Two places on a steam vessel need a welded connection with an external G1/2 thread; one design should serve both. That makes 1,200 a year. Distances run outward from the inner end.

1. Safety valve: the inner end enters a 22.2 mm hole in a 2.5 mm stainless wall. Insulation covers the first 23 mm.
2. Drain: the inner end slides 15 mm over a 12 mm stainless tube. A fixed fork, 24.5 mm wide, stands from 4.5 to 9.5 mm and must stop the part turning. The cabinet's outer face is at 36 mm, with a 33 mm hole; a valve with a 15 mm deep thread is screwed on outside it.

Both see steam or water at 2.8 bar and 142 °C. Fitters need to hold the part with a spanner while tightening.

One part must offer a spigot for the wall, a socket for the tube and flats for both fork and spanner. Hexagon bar, 24 mm across flats, supplies the flats without milling. I saw it and turn the rest. Stainless 304 welds to both neighbours.

- The inner end is a 22 mm spigot, 4 mm long, for the 22.2 mm hole.
- A 12.1 mm bore runs right through and takes the 12 mm tube.
- The hexagon runs from 4 to 45 mm. It fills the fork with 0.25 mm a side, and 22 mm of it stands beyond the insulation for a spanner.
- The last 20 mm is turned for G1/2, with 16 mm of thread and a run-out.

The total is 65 mm, so the drain valve's end stops about 15 mm outside the cabinet. At the thread root, about 18.6 mm, the wall is still 3.3 mm.

The model, in build123d:

```python
"""Nipple. Weld nipple from hexagon bar, ISO 228 G1/2 outside."""

from build123d import *

G12 = (20.955, 1.814)
NIPPLE_D, NIPPLE_HEX, NIPPLE_L, NIPPLE_BORE, NIPPLE_SPIGOT, NIPPLE_THREAD = 22, 24, 65, 12.1, 4, 16


def turned(profile):
    """A round piece from its (radius, z) outline."""
    with BuildPart() as piece:
        with BuildSketch(Plane.XZ):
            Polygon(profile, align=None)
        revolve()
    return piece.part


NIPPLE_END = [(G12[0] / 2 - 1.5, NIPPLE_L), (G12[0] / 2, NIPPLE_L - 1.5), (G12[0] / 2, NIPPLE_L - NIPPLE_THREAD - 4), (14, NIPPLE_L - NIPPLE_THREAD - 4)]
NIPPLE_FOOT = [(14, NIPPLE_SPIGOT), (NIPPLE_D / 2, NIPPLE_SPIGOT), (NIPPLE_D / 2, 0)]


def hexagon(across, z0, z1):
    with BuildPart() as bar:
        with BuildSketch(Plane.XY.offset(z0)):
            RegularPolygon(across / 2, 6, major_radius=False)
        extrude(amount=z1 - z0)
    return bar.part


with BuildPart() as nipple:
    add(turned(NIPPLE_END + NIPPLE_FOOT + [(NIPPLE_BORE / 2, 0), (NIPPLE_BORE / 2, NIPPLE_L)]))
    add(hexagon(NIPPLE_HEX, 0, NIPPLE_L), mode=Mode.INTERSECT)

result = nipple.part
```
